Something has to hold a toy drone's camera against its seat without a screw of its own. Take the floor midway between the motors as datum, y aft, z up, in mm. The camera's body is 2.6 deep. Its 8 x 8 back lies at y -37.1, centred on x 0, z 23.1, and carries a self-adhesive foam pad of 5.2 x 5.2 x 1.5 centred at z 24.4, to be squeezed to about 1.0. A 6 wide ribbon leaves aft below z 20.8. Behind stand two round wells, 5.3 across at the foot, at (±7.3, -33.2), on a floor at z 17.1. Once the nose is fitted, collars over the wells close the space at z 28.6. The piece must drop in from above, after the camera. Camera mass is 0.6 g; 100,000 pieces a year.

The part only has to fill the space between camera and wells in the right shape, so a small ABS moulding with no fastener will do. A plate 1.05 mm thick leans on the fronts of the two wells and stands on the floor. The collars come to lie 0.25 mm above its top, so it can't climb out.

Two ribs run aft between the wells, about 0.3 mm from each, and keep it central. A short roof reaches forward over the camera with 0.2 mm of play and stops it from lifting.

A channel 5.6 mm wide takes the foam pad and leaves it 1.0 mm, a third less than its free thickness. Because the bracket slides down past the pad, the channel's mouth has a ramp 0.7 mm deep that squeezes the foam gradually instead of peeling it off. The arch below, 6.5 mm wide, lets the ribbon through.

All of it draws fore and aft, so a two-plate mould is enough. Side faces parallel to the draw would scrape along the steel all the way out, so they have 0.5° of draft, narrowing both ways from a parting line at the plate's front; over the longest, 3.7 mm, that takes off only 0.03 mm. The pad's channel is the exception: the mould's front half forms it, so the hollow itself is widest at the plate's front and closes in toward aft, or it would lock on the steel.

The model, in CadQuery:

```python
"""Camera bracket. Drops in behind the camera; it bears on the nose's wells, lies under the frame's collars, and squeezes the pad on the camera's back."""

import cadquery as cq

WALL = 1.2
SKIN = 1.1  # thickness of the nose's floor, on which the bracket stands
WELL_BOSS_D = 5.2
NOSE_SCREW = (7.3, -33.2)
BELLY_Z = 16
LENS_Z = 23.1
CAMERA_W, CAMERA_FRONT, CAMERA_BACK, CAMERA_PLAY = 8, -39.7, -37.1, 0.2
BRACKET_X, BRACKET_T, BRACKET_FRONT, PAD_Z, PAD_SQUEEZED = 9, 1.05, CAMERA_BACK + 0.2, LENS_Z + 1.3, 1
PAD_RAMP, PAD_RAMP_H = 0.7, 1.4  # the bracket's lead-in for the camera's pad
FOAM_W = 5.2
DRAFT = 0.5  # lean of the side faces along the draw, in degrees


def drawn(outline, y):
    """An outline in x and z, drawn from the parting line, at the plate's front, to y and narrowing on the way."""
    return (
        cq.Workplane("XZ", origin=(0, BRACKET_FRONT, 0))
        .polyline(outline)
        .close()
        .extrude(BRACKET_FRONT - y, taper=DRAFT)
    )


def block(x0, x1, y, z0, z1):
    """A drafted block, with its full size at the parting line."""
    return drawn([(x0, z0), (x1, z0), (x1, z1), (x0, z1)], y)


def pad_channel():
    """The way of the camera's pad up the bracket, with a ramp at its mouth. The mould's front half forms it, so it closes in toward aft."""
    half, back, low = FOAM_W / 2 + 0.2, CAMERA_BACK + PAD_SQUEEZED, LENS_Z - 2.3
    top = PAD_Z + half
    side = (
        cq.Workplane("YZ")
        .polyline([
            (CAMERA_BACK, low - PAD_RAMP_H),
            (back + 2 * PAD_RAMP, low - PAD_RAMP_H),  # the ramp runs on into the open arch
            (back, low + PAD_RAMP_H),
            (back, top + 1),
            (CAMERA_BACK, top + 1),
        ])
        .close()
        .extrude(FOAM_W, both=True)
    )
    return block(-half, half, back + 2 * PAD_RAMP, low - PAD_RAMP_H, top).intersect(side)


floor, back, rib = BELLY_Z + SKIN, BRACKET_FRONT + BRACKET_T, NOSE_SCREW[0] - WELL_BOSS_D / 2 - 0.25
arch, roof = LENS_Z - 2.3, LENS_Z + CAMERA_W / 2 + CAMERA_PLAY
top = roof + BRACKET_T

# a leg of the plate, with the rib behind it
leg = drawn(
    [
        (rib - WALL, floor),
        (BRACKET_X - 0.5, floor),
        (BRACKET_X, floor + 0.5),
        (BRACKET_X, top),
        (rib - WALL, top),
    ],
    back,
).union(block(rib - WALL, rib, NOSE_SCREW[1], arch, top))

result = (
    block(-BRACKET_X, BRACKET_X, back, arch, top)
    .union(leg)
    .union(leg.mirror("YZ"))
    .union(block(-CAMERA_W / 2, CAMERA_W / 2, CAMERA_FRONT + 0.3, roof, top))
    .union(block(-rib, rib, CAMERA_BACK + PAD_SQUEEZED + 1.4, arch, top))
    .cut(pad_channel())
)
```
